- Job: the hinged half of a round table top. It hangs when folded and is lifted level by hand.
- Datum: the middle of its straight edge, on the underside.
- The fixed half is 495 mm deep, with a rim radius of 490 mm and its upper face 20 mm above the hinge seats. The two must lie flush and make a round top 850 to 1,100 mm long.
- Hinges at 0 and ±290 mm along the edge: 4 mm screws 17.3 mm in at ±19 mm, and 33.3 mm in at ±10 mm, entering 15 mm.
- Two battens at ±70 mm: 4 mm screws at 72, 145, 220 and 385 mm in, entering 13 mm.
- A stick-on buffer, 20 mm across and 8 mm high, 150 mm in on the centreline, must touch a leg 6.7 mm from the hanging underside.
- A support under the battens 304 mm in; 200 N up to 50 mm from the rim.
- Fittings weigh 0.5 kg; lifting at the rim at most 25 N.
- Indoors; 100 a year.

Lying flush with the fixed half settles the thickness at 20 mm. The depth is open. At 465 mm the top comes out about 960 mm long, and a load 50 mm inside the rim overhangs the support by only 111 mm. The rim keeps the 490 mm radius, so the curve carries on from the other half.

Pine keeps it light: 7 litres at 0.5 kg a litre is 3.5 kg, or 4 kg with the fittings. Lifting then takes 39 N × 197 / 465 = 17 N.

It is glued up from three boards with the grain along the joint, flattened, and routed and drilled in one go. The 20 pilots are 2.6 mm across and 16 mm deep, which leaves 4 mm under the show face.

The buffer is 8 mm high but has only 6.7 mm of room, so it sits in a round recess 1.3 mm deep and 20.4 mm across. The leaf then hangs plumb. Edges are eased to 2 mm, and the panel is stained.

CAD program (CadQuery, mm):

```python
"""Leaf."""

import math

import cadquery as cq

RADIUS = 490
BOARD = 20
LEAF_DEPTH = 465
GAP = 1.4  # between the halves when the leaf is level
EASE, CORNER = 2, 3  # radii of the eased edges, and of the halves' corners
HINGE_Y = (-290, 0, 290)
KNUCKLE = 12
FLAP_HOLES = ((18, -19), (34, -10), (34, 10), (18, 19))  # from the pin and along it
DROP = (KNUCKLE + GAP) / 2  # the leaf hangs so far below and in front of the top
PILOT = 2.6
PILOT_DEPTH = 16
FIT = 0.2
BATTEN_Y = (-70, 70)
BATTEN_HOLE = 145
BATTEN_SLOTS = (72, 220, 385)
BUFFER_D = 20
BUFFER_H = 8
BUFFER_X = 150
RECESS_D, RECESS = BUFFER_D + 2 * FIT, BUFFER_H - DROP
HINGE_PILOTS = [(x - GAP / 2, at + y) for at in HINGE_Y for x, y in FLAP_HOLES]
BATTEN_PILOTS = [(x, y) for y in BATTEN_Y for x in (BATTEN_HOLE, *BATTEN_SLOTS)]
LEAF_PILOTS = HINGE_PILOTS + BATTEN_PILOTS


def half_round(depth):
    half_width = math.sqrt(RADIUS**2 - (RADIUS - depth) ** 2)
    return (
        cq.Workplane("XY")
        .moveTo(0, -half_width)
        .lineTo(0, half_width)
        .threePointArc((depth, 0), (0, -half_width))
        .close()
    )


def panel(depth, pilots):
    """One half of the top; its underside lies on z = 0."""
    half = (
        half_round(depth)
        .extrude(BOARD)
        .edges("|Z")
        .fillet(CORNER)
        .faces("|Z")
        .edges()
        .fillet(EASE)
    )
    holes = cq.Workplane("XY").pushPoints(pilots).circle(PILOT / 2).extrude(PILOT_DEPTH)
    return half.cut(holes)


recess = cq.Workplane("XY").center(BUFFER_X, 0).circle(RECESS_D / 2).extrude(RECESS)

result = panel(LEAF_DEPTH, LEAF_PILOTS).cut(recess)
```
